A belt pulley on the outside of a robot arm's shoulder has to drive a reducer inside it, and this shaft links them, two a year. Measured outward from the reducer's input end, which is 34 mm across with a 21 mm bore and six M3 threads on a 27.5 mm circle, two ball bearings of 12 mm bore fill the stretch from 40.5 to 50.5 mm, and the pulley, 9 mm wide with a 12.04 mm bore and one M4 set screw, has its middle at 57.5 mm; over the last 3 mm before the bearings the shaft passes through an 18 mm hole. It turns at up to 1,200 rpm with at most 1.44 N m, and the belt runs at 23 mm radius.

Bearing seats and a set screw call for steel, so I turn the shaft from 42CrMo4 and grind the seats.

The reducer end is a flange 34 mm across and 4 mm thick with six clearance holes. A 20.96 mm pilot, 3 mm long, centres it in the bore. From there a 14 mm shank runs out to 40.5 mm, where the step down to 12.01 mm gives the bearings their shoulder and a light press.

The belt's pull is 1.44 / 0.023 = 63 N. Doubled for pretension and acting 9.5 mm from the middle of the outer bearing, it bends the 12 mm end with about 7 MPa, so the bearings set the diameter.

The shaft ends at 60.5 mm, 3 mm past the pulley's middle. A flat 0.5 mm deep along the last 9 mm takes the set screw, so its burr can't jam the pulley.

The model, in CadQuery:

```python
"""Shoulder input shaft. Its z = 0 is the reducer's input end, and outward is -z."""

import cadquery as cq

SLIP = 0.04  # off a spigot's diameter
JOURNAL = {12: 0.01}  # press of an inner ring (m5), by its bore
CLEARANCE = {3: 3.4}  # ISO 273 medium

# Hollow strain wave unit, size 20: its output face is at z = out, the input end at z = tail
out, length, bore = 19, 51.5, 21
in_d, in_pcd = 34, 27.5
tail = out + 1 - length

# Input bearing 6801
BEARING_BORE, BEARING_WIDTH = 12, 5

SHAFT_FLAT = 0.5
TRUNNION_FLANGE = 3
INPUT_FLANGE = 4
PULLEY_WIDTH = 9
PULLEY_Z = 10
PILOT_H = 3
SHOULDER_SEAT = -26
SHOULDER_CHEEK = 53
INPUT_SHOULDER = TRUNNION_FLANGE - 2 * BEARING_WIDTH
edge = 0.3

reach = SHOULDER_CHEEK - SHOULDER_SEAT
cheek, d = -reach - tail, BEARING_BORE + JOURNAL[BEARING_BORE]
end = cheek - PULLEY_Z - PULLEY_WIDTH / 3
shoulder = cheek - INPUT_SHOULDER


def step(diameter, start, stop):
    return cq.Workplane("XY", origin=(0, 0, start)).circle(diameter / 2).extrude(stop - start)


journal = step(d, end, shoulder).faces("<Z").edges().chamfer(edge)
collar = step(d + 2, shoulder, -INPUT_FLANGE).faces("<Z").edges().chamfer(edge)
flange = step(in_d, -INPUT_FLANGE, 0).edges("%CIRCLE").chamfer(edge)
pilot = step(bore - SLIP, 0, PILOT_H).faces(">Z").edges().chamfer(edge)

flat = (
    cq.Workplane("XY")
    .box(d, 2 * d, PULLEY_WIDTH, centered=(False, True, False))
    .translate((BEARING_BORE / 2 - SHAFT_FLAT, 0, end))
)

input_screws = (
    cq.Workplane("XY")
    .polarArray(in_pcd / 2, 0, 360, 6)
    .circle(CLEARANCE[3] / 2)
    .extrude(-INPUT_FLANGE)
)

result = journal.union(collar).union(flange).union(pilot).cut(flat).cut(input_screws)
```
